Eight lines rise through a fixed tube into the turning part of a robot, and the opening round them must be shut against dust and spatter. The opening is a 57 mm bore in the turning part. The fixed tube, with a 49 mm bore, ends 11 mm below the bore's upper rim. Cast covers on the turning part stand over the opening, with a window in one side where lines leave. The turning part swings ±170°, and the lines should turn with it at this point and twist only below.

Seen from above, from the bore's axis, the lines lie at (x, y), diameter:

- (-17, 9) 8; (10, 15) 8; (18, 5) 8
- (-11, 16) 5; (-1, 19) 5
- (-10, -7) 22; (12, -9) 16; (3, -20) 6

All have connectors or long tails, so none can be threaded through a closed hole. Up to 5 mm may stand above the rim. We build 120 a year.

The seal has to grip eight different lines and still let them be laid in from the side. A disc of closed-cell sponge does both: it keeps dust out, gives way to uneven cables, and can be slit to each hole with a knife at assembly. The covers take most of the spatter, but a spark that comes in by the window can char sponge, so the sheet must be of a self-extinguishing grade.

The disc is 58 mm across for the 57 mm bore, so it is squeezed by 0.5 mm all round and turns with the bore. The holes have the lines' own diameters. The thinnest web, between the 22 mm and one 8 mm line, is 2.5 mm.

It is 12 mm thick. Set 1 mm above the fixed tube so that it doesn't rub, it has 10 mm in the bore and stands 2 mm above the rim. The outline and all eight holes are water-jet cut from sheet in one pass, which needs no tool; a drill would snag and tear the sponge, and a laser would drive hydrogen chloride out of the chloroprene that self-extinguishing sponge is often made of.

The part in CadQuery (millimetres):

```python
"""Base bung. Closed-cell sponge, slit to each hole, shuts the turret's bore above the cable tube; the lines turn with it, and are free below"""

import cadquery as cq

SPONGE_SQUEEZE = 0.5  # a sponge bung's oversize, on the radius
TURRET_BORE = 57
WELD_CABLE = 16
GAS_HOSE = 8
CONTROL_LEAD = 6
LARGE_LEAD = 8
ENCODER_LEAD = 5
HARNESS = 22
J1_LANES = {"J1 motor": (-17, 9, LARGE_LEAD), "J2 motor": (10, 15, LARGE_LEAD), "J1 encoder": (-11, 16, ENCODER_LEAD), "J2 encoder": (-1, 19, ENCODER_LEAD),
            "harness": (-10, -7, HARNESS), "welding": (12, -9, WELD_CABLE), "control": (3, -20, CONTROL_LEAD), "gas": (18, 5, GAS_HOSE)}  # x, y and diameter in the tube
BUNG_THICK = 12

bung = cq.Workplane("XY").circle(TURRET_BORE / 2 + SPONGE_SQUEEZE)
for x, y, d in J1_LANES.values():
    bung = bung.moveTo(x, y).circle(d / 2)
bung = bung.extrude(BUNG_THICK)

result = bung
```
